- Joins an oil mist separator to a vacuum pump's exhaust port and carries the whole unit, up to 35 kg, standing upright.
- Datum: the port's face and axis. The port is flat, DN80 and 150 mm across, with four M10 threaded holes on a 125 mm circle.
- A steel inlet pipe, 88.9 outside and 82.5 bore, rises square from the flange on the same axis. That joint is permanent and gas-tight.
- The seal to the port is a nitrile O-ring, 90 bore and 3 cord. It must stay in place while the unit is lowered onto the port, face down.
- Carries air, water vapour and oil mist at 5 to 80 C, up to 0.035 MPa in service and 0.05 MPa in the leak test.
- 600 a year.

The flange has to seal face down and hold a pipe square, so both faces matter. I start from a 150 mm laser blank in 12 mm S235, which welds well to the pipe, then turn it to 10, mill the groove and drill the holes.

The groove runs from 92 to 100 and is 2.4 deep. That squeezes the 3 mm cord by 20%. The 90 mm ring is stretched about 2% over the inner wall, so it grips and doesn't drop out.

On the other face a socket of 89.3, 2 deep, centres the pipe for welding. The bore below it is 82.5, the same as the pipe's, so the gas meets no step. Four 12 mm holes clear the M10 bolts and leave 6.5 mm of flat face outside the groove. The rim's edges and the lower edge of the bore are broken by 0.5.

CAD program (FreeCAD, mm):

```python
"""Inlet flange."""

import math

import FreeCAD as App
import Part
from FreeCAD import Vector

WELD_PLAY = 0.4
EDGE = 0.5
PIPE_D, PIPE_WALL = 88.9, 3.2
PIPE_BORE, PIPE_HOLE = PIPE_D - 2 * PIPE_WALL, PIPE_D + WELD_PLAY
FLANGE_D = 150
FLANGE_T = 10
FLANGE_PCD, FLANGE_BOLTS, FLANGE_HOLE = 125, 4, 12
GROOVE_ID, GROOVE_OD = 92, 100
GROOVE_DEPTH, SOCKET_DEPTH = 2.4, 2


def ring(outside, bore, height):
    """A ring or tube standing on z = 0."""
    return Part.makeCylinder(outside / 2, height).cut(Part.makeCylinder(bore / 2, height))


part = ring(FLANGE_D, PIPE_BORE, FLANGE_T)
part = part.makeChamfer(EDGE, [e for e in part.Edges if isinstance(e.Curve, Part.Circle)])

cuts = [
    ring(GROOVE_OD, GROOVE_ID, GROOVE_DEPTH),
    Part.makeCylinder(PIPE_HOLE / 2, SOCKET_DEPTH, Vector(0, 0, FLANGE_T - SOCKET_DEPTH)),
]
for i in range(FLANGE_BOLTS):
    angle = 2 * math.pi * i / FLANGE_BOLTS
    x, y = FLANGE_PCD / 2 * math.cos(angle), FLANGE_PCD / 2 * math.sin(angle)
    cuts.append(Part.makeCylinder(FLANGE_HOLE / 2, FLANGE_T + 2, Vector(x, y, -1)))

result = part.cut(cuts).removeSplitter()
Part.show(result)
```
